A mower's outer shell sits on four ball-headed studs and must come off for service without tools. This piece joins one stud to the shell. Heights are from the ball's centre, up positive.

- Ball: 8 mm across, smooth metal, on a neck 4 mm across.
- The stud leans up to 20° any way in the joint.
- Shell: a plastic boss with a 13 mm bore, from -2 to +4.5 mm, open at both ends.
- Holding force: if the mower is lifted by one edge of its shell, two joints carry 10 kg, so each must hold 50 N.
- A person can press the shell on, and pull it off one joint at a time.
- No rattle, and no grease.
- Above the boss, 10 mm of height is free, in a well 15.4 mm across.
- Outdoors, -10 to 50 °C; quantity 60,000 a year.

The joint has to open by 1.4 mm in diameter and close again, many times, so it must be elastic all round. I mould it in TPU of about 90 Shore A, in one piece.

The ball's seat is 8.16 mm, with a throat of 6.6 mm below it. By estimate it takes the ball at about 100 N and lets go at about 70 N; both are to be tested. Below the throat the mouth widens to 8.8 mm. With a 4 mm neck leaning 20°, the neck's edge is 4.0 mm from the axis there, inside the 4.4 mm radius.

The piece is pushed into the boss from below. A 17 mm flange takes the shell's weight, and a 14.6 mm barb above the boss takes the pull. Between them the body is 13.06 mm and fits without play. Two waists, 12 and 11.2 mm across, give throat and barb room to yield inside the stiff bore.

CAD program (FreeCAD, mm):

```python
"""Post socket. The shell's boss lies between its flange and its barb; its waists give throat and barb room to yield. The ball's centre is at z = 44."""

import math
import FreeCAD as App
import Part
from FreeCAD import Vector

PRESS = 0.06
HEAD_BALL = 8
HEAD_Z = 44
SOCKET_SEAT, SOCKET_FLANGE, SOCKET_BARB, SOCKET_Z = 13, 17, 14.6, (39, 42, 48.5, 51.5)  # mouth, flange, barb and top
SOCKET_THROAT, SOCKET_MOUTH, SOCKET_PLAY, SOCKET_WAISTS = 6.6, 8.8, 0.16, (12, 11.2)  # the waists lie over the flange and under the barb


(mouth, flange, barb, top), (low, high) = SOCKET_Z, (d / 2 for d in SOCKET_WAISTS)
ball, throat, r = (HEAD_BALL + SOCKET_PLAY) / 2, SOCKET_THROAT / 2, (SOCKET_SEAT + PRESS) / 2
inside = [(0, HEAD_Z + ball), (throat, HEAD_Z - math.sqrt(ball**2 - throat**2)), (SOCKET_MOUTH / 2, mouth)]
seat = [(SOCKET_FLANGE / 2, mouth), (SOCKET_FLANGE / 2, flange), (low, flange), (low, flange + 1), (r, HEAD_Z), (r, barb - 3), (high, barb)]
head = [(SOCKET_BARB / 2, barb), (SOCKET_BARB / 2, barb + 0.6), (high, barb + 1.5), (high, top), (0, top)]

points = [Vector(x, 0, z) for x, z in [*inside, *seat, *head]]
socket_arc = Part.Arc(points[0], Vector(ball, 0, HEAD_Z), points[1]).toShape()
outline = Part.makePolygon(points[1:] + points[:1])
profile = Part.Face(Part.Wire([socket_arc] + outline.Edges))
socket = profile.revolve(Vector(0, 0, 0), Vector(0, 0, 1), 360)

result = socket
Part.show(result)
```
